- Driven rear wheel of a 9 kg robotic mower, without its tread and outer trim.
- Datum: the middle plane of the tread, positive outward.
- Axle: a 10 mm hexagon from -3.5 to +10.5 mm, with an M6 thread in its end. A fixed bearing nose, 30 mm across, ends at -5.5 mm.
- A soft thermoplastic tread, 31 mm wide and 183 mm inside diameter, sits round it and must never creep.
- A trim disc covers the outside. Its three bosses stand on the wheel at +7 mm, on a 30 mm radius, and take 2.9 mm screws from the inside.
- Loads: 4.5 N m of peak torque, 82 N upward and 34 N sideways at the ground.
- Wet grass, soil and sun; 40,000 a year.

Polypropylene with 30% glass is stiff and cheap, and a polypropylene-based soft tread bonds to it when moulded over the rim. So the tread can't creep, and no glue is needed.

A hexagonal socket, 10.1 mm across flats and 14 mm long, takes the torque. At 4.5 N m its flats see at most about 20 MPa, near the corners. The socket ends in a 2.5 mm floor with a 6.6 mm hole, through which an M6 screw clamps the wheel to the axle.

The web is 3.5 mm thick and lies outside the middle plane, which leaves room on the inner side for six radial ribs and a ring rib. These stiffen it against the sideways load and stay clear of the bearing nose. The rim is about 3 mm thick. It runs 2.5 mm past the tread on the inside, where the mould can feed it without marking the tread's seat.

The part in build123d (millimetres):

```python
"""Wheel."""

import math
from build123d import *

WALL = 3.5
DRAFT = 1
CORNER_R = WALL / 2
RIB_R = 1
CLEAR = {2.9: 3.3, 3: 3.4, 3.5: 3.9, 3.9: 4.4, 4: 4.5, 6: 6.6}
TRACK = 293
COLLAR_Y = 117
HEX_AF = 10
AXLE_END = 40
TREAD_W = 31
RIM_R = 91.5
WEB_AT, HUB_AT = (3.5, 7), (-3.5, 13)
TRIM_SCREW_R = 30


def slope(degrees):
    return math.tan(math.radians(degrees))


def polar(r, degrees):
    return r * math.cos(math.radians(degrees)), r * math.sin(math.radians(degrees))


def rect(x0, x1, y0, y1, r=0):
    return [(x0, y0, r), (x1, y0, r), (x1, y1, r), (x0, y1, r)]


def hexagon(af):
    return [(*polar(af / math.sqrt(3), a), 0) for a in range(0, 360, 60)]


def outline(corners, z=0, grow=0):
    """A closed wire through corners (x, y) or (x, y, radius), moved outward by grow."""
    if sum(a[0] * b[1] - a[1] * b[0] for a, b in zip(corners, [*corners[1:], corners[0]])) < 0:
        corners = corners[::-1]
    points, up, bends = [Vector(c[0], c[1], z) for c in corners], Vector(0, 0, 1), []
    for k, corner in enumerate(corners):
        come, go = (points[k] - points[k - 1]).normalized(), (points[(k + 1) % len(points)] - points[k]).normalized()
        turn = math.atan2(come.cross(go).Z, come.dot(go))
        out = (come + go).normalized().cross(up)
        tip = points[k] + out * (grow / math.cos(turn / 2))
        r = max(corner[2] + math.copysign(1, turn) * grow, 0.2) if corner[2:] and corner[2] else 0
        run = r * abs(math.tan(turn / 2))
        bends.append((tip - come * run, tip - out * math.copysign(r / math.cos(turn / 2) - r, turn), tip + go * run) if r else (tip,))
    edges = []
    for bend, following in zip(bends, [*bends[1:], bends[0]]):
        if len(bend) == 3:
            edges.append(Edge.make_three_point_arc(*bend))
        if (following[0] - bend[-1]).length > 1e-6:
            edges.append(Edge.make_line(bend[-1], following[0]))
    return Wire(edges)


def sketch(corners, z=0, grow=0):
    return Face(outline(corners, z, grow))


def section(points):
    """A half section (radius, z) to revolve."""
    return Plane.XZ * sketch(points)


def prism(corners, z0, z1, grow=0, draft=DRAFT):
    """An outline drawn from z0 to z1, narrowing by the draft."""
    if not draft:
        return Solid.extrude(sketch(corners, z0, grow), (0, 0, z1 - z0))
    return Solid.make_loft([outline(corners, z0, grow), outline(corners, z1, grow - abs(z1 - z0) * slope(draft))], ruled=True)


def peg(spot, d, z0, z1, draft=DRAFT):
    """A round boss or hole, d across at z0, narrowing toward z1."""
    plane, high = Plane((spot[0], spot[1], z0), x_dir=(1, 0, 0), z_dir=(0, 0, z1 - z0)), abs(z1 - z0)
    return Solid.make_cone(d / 2, d / 2 - high * slope(draft), high, plane) if draft else Solid.make_cylinder(d / 2, high, plane)


def bore(spot, d, z0, z1):
    return peg(spot, d, z0, z1, 0)


def cut(solids):
    add(solids, mode=Mode.SUBTRACT)


def roots(part, z):
    """The inside corners in which walls, ribs and bosses rise from the level faces at z."""
    floors = part.faces().filter_by(Plane.XY).filter_by_position(Axis.Z, z - 1e-3, z + 1e-3)
    rising = {e for f in part.faces() if (f.center().Z - z) * floors[0].normal_at().Z > 1e-3 for e in f.edges()}
    return [e for f in floors for e in f.edges() if e in rising]


def around(solids, angles):
    return [Rot(0, 0, a) * s for a in angles for s in (solids if isinstance(solids, list) else [solids])]


CENTRE = (0, 0)
TRIM_SCREWS = [polar(TRIM_SCREW_R, a) for a in (30, 150, 270)]

(web0, web1), (hub0, hub1), half = WEB_AT, HUB_AT, TREAD_W / 2
with BuildPart() as wheel:
    revolve(section([(0, web0), (RIM_R - 3.2, web0), (RIM_R - 2.8, -half - 2.5), (RIM_R - 0.4, -half - 2.5), (RIM_R, 0), (RIM_R - 0.3, half), (RIM_R - 3, half), (RIM_R - 3.2, web1), (0, web1)]))
    add([peg(CENTRE, 17.4, web0, z) for z in (hub0, hub1)])
    add(around(prism(rect(8, RIM_R - 2, -1, 1), web0, hub0 + 1), range(0, 360, 60)))
    revolve(section([(49, web0), (49.2, hub0 + 0.5), (50.8, hub0 + 0.5), (51, web0)]))
    fillet(roots(wheel.part, web0), RIB_R)
    fillet(roots(wheel.part, web1), CORNER_R)
    cut([prism(hexagon(HEX_AF + 0.1), hub0, AXLE_END + COLLAR_Y - TRACK / 2, draft=0), bore(CENTRE, CLEAR[6], 0, hub1), *(bore(p, CLEAR[2.9], web0, web1) for p in TRIM_SCREWS)])

result = wheel.part
```
